The rear lower cover of a delivery robot is removed from behind with screws. Small brackets on the floor plate receive them.

Datum: the level of the plate's top face, straight below the point where the screw's axis meets the cover's inner wall. The plate's edge lies about 5 mm inward from there.
- The cover is 3 mm plastic and leans outward by 3 degrees toward the top. In plan it curves round the robot, with an inner radius of 180 mm or more at the brackets.
- An M3 screw comes in through it at right angles, 12 mm above the plate.
- The plate has M4 threads 14 and 24 mm inward from the datum.
- A kick on the cover puts 50 N on one bracket, at the screw.
- The cover is taken off at every battery change, and nobody can reach a loose nut behind it.
- 800 a year.

Nobody can hold a nut here, so the bracket itself carries the thread: M3 tapped through 2 mm steel, four turns. Steel keeps those few turns through repeated battery changes better than aluminium would.

It is an angle, laser-cut and bent once, 14 mm wide. The upright leans by the same 3 degrees as the cover, so the screw pulls the two together over its whole height, and it stands 0.15 mm back from the wall so that it never pushes the cover out: on the wall's curve its edges come 7² / (2 × 180) = 0.14 mm nearer than its middle. It rises to 19 mm, which leaves metal above the thread.

The foot runs 30 mm inward, with two 4.5 mm holes for M4 screws; two screws also stop it from turning. The 50 N act 11 mm above the foot: 550 N mm on 9.3 mm³ gives 59 MPa, which mild steel stands without a gusset.

The model, in build123d:

```python
"""Band bracket. Its upright leans with the band's draft."""

import math
from build123d import *

BAND_DRAFT = 3
REAR_SCREW_Z = 44
BAND_BRACKET, BAND_BRACKET_T, BAND_BRACKET_SCREWS, BAND_BRACKET_PLAY = (14, 30, 19), 2, (14, 24), 0.15  # width, foot, height
PLATE_Z = 28
PLATE_T = 4
FLOOR = PLATE_Z + PLATE_T
CLEAR = {3: 3.4, 4: 4.5, 5: 5.5, 6: 6.6, 8: 9}


def tan(degrees):
    return math.tan(math.radians(degrees))


BAND_INSIDE = Pos(0, 0, REAR_SCREW_Z - FLOOR) * Rot(0, 90 + BAND_DRAFT, 0)


def bent(points, thickness):
    """The section of a bent sheet along its middle line; the inside radius is one thickness."""
    with BuildSketch() as section:
        with BuildLine():
            FilletPolyline(*points, radius=1.5 * thickness)
        trace(line_width=thickness)
    return section.sketch


(width, foot, height), t = BAND_BRACKET, BAND_BRACKET_T
upright = [((z + FLOOR - REAR_SCREW_Z) * tan(BAND_DRAFT) - t / 2 - BAND_BRACKET_PLAY, z) for z in (t / 2, height)]
with BuildPart() as bracket:
    extrude(Plane.XZ * bent([(-foot, t / 2), *upright], t), amount=width / 2, both=True)
    with Locations(BAND_INSIDE):
        Cylinder(1.5, 3 * t, mode=Mode.SUBTRACT)
    with Locations(*[(-x, 0) for x in BAND_BRACKET_SCREWS]):
        Cylinder(CLEAR[4] / 2, 3 * t, mode=Mode.SUBTRACT)

result = bracket.part
```
